- Job: close the top of a spinning atomizer's channels, so that liquid leaves only at the rim.
- Datum: the spin axis at the tops of the lower disc's ribs; z up.
- Lower disc: PBT-GF30, 88 mm across, with 24 radial ribs 4 mm high from 23 to 42 mm radius. Midway between the ribs, its edge has 24 notches 2 mm deep. This part turns with it.
- Liquid falls into the middle from a fixed feed head. Its skirt is 43.4 mm across and ends at z = 1.
- A fixed hose crosses overhead at z = 7.5.
- 12,000 rpm, with 7 L/min of pesticide.
- 40,000 a year.

At 12,000 rpm balance matters most, so this is a flat ring, 86 mm outside, 47 mm inside and 2 mm thick, with nothing on it but 24 equal teeth under the edge of its hole, which centre it on the ribs.

It is moulded in PBT-GF30, the lower disc's own material, so that the two can be welded along the tops of the 24 ribs. No screws or clips disturb the balance or the flow. But nothing would centre a plain ring either, and at 12.5 g it would pull with 2 N for each 0.1 mm that it sat off the axis.

So the teeth, 0.6 mm high and 3 mm long, reach down between the inner ends of the ribs, which are moulded in one piece with the shaft hole. The slots between the teeth are 1.56 mm wide and the ribs 1.48 mm, which leaves 0.04 mm on each side. The mould's blades for the slots start wide and are ground to this play after the first shots. As all the ribs point at the axis, a difference in shrinkage can't shift the ring. It stays within 0.05 mm of the axis, where its 12.8 g pull with 1 N. It drops on in any of 24 positions, and the welding nest needn't centre it. Under the teeth the channels are still 3.4 mm high, and 7 L/min passes there at only 0.3 m/s even if it fills them.

The outside diameter covers the ribs, which end at 42 mm radius, and stays 1 mm inside the lower disc's edge, where the drops form. Only at the notches does it overhang the edge, by 1 mm at their roots and 4 mm above them. The hole leaves 1.8 mm round the feed head's skirt. The skirt ends 1 mm below the ring's top face, so liquid is released inside the opening and can't run out over the ring. At 2 mm thick, the ring stays 5.5 mm under the hose.

Spinning loads the bore with about 4 MPa, which is little for a glass-filled plastic.

CAD program (CadQuery, mm):

```python
"""Upper spray disc."""

import cadquery as cq

DISC_D = 88

outside = DISC_D - 2
inside = 47
high = 2
ribs = 24  # of the lower disc, the first along x
teeth_d, teeth_h = 53, 0.6
slot = 1.56  # a rib is 1.48 wide there

slots = (
    cq.Workplane("XY")
    .polarArray(teeth_d / 2 - 2, 0, 360, ribs)
    .rect(6, slot)
    .extrude(-teeth_h)
)

# leaves teeth that centre the ring between the ribs
teeth = cq.Workplane("XY").circle(teeth_d / 2).extrude(-teeth_h).cut(slots)

bore = (
    cq.Workplane("XY", origin=(0, 0, -teeth_h))
    .circle(inside / 2)
    .extrude(teeth_h + high)
)

washer = cq.Workplane("XY").circle(outside / 2).extrude(high).union(teeth).cut(bore)

result = washer
```
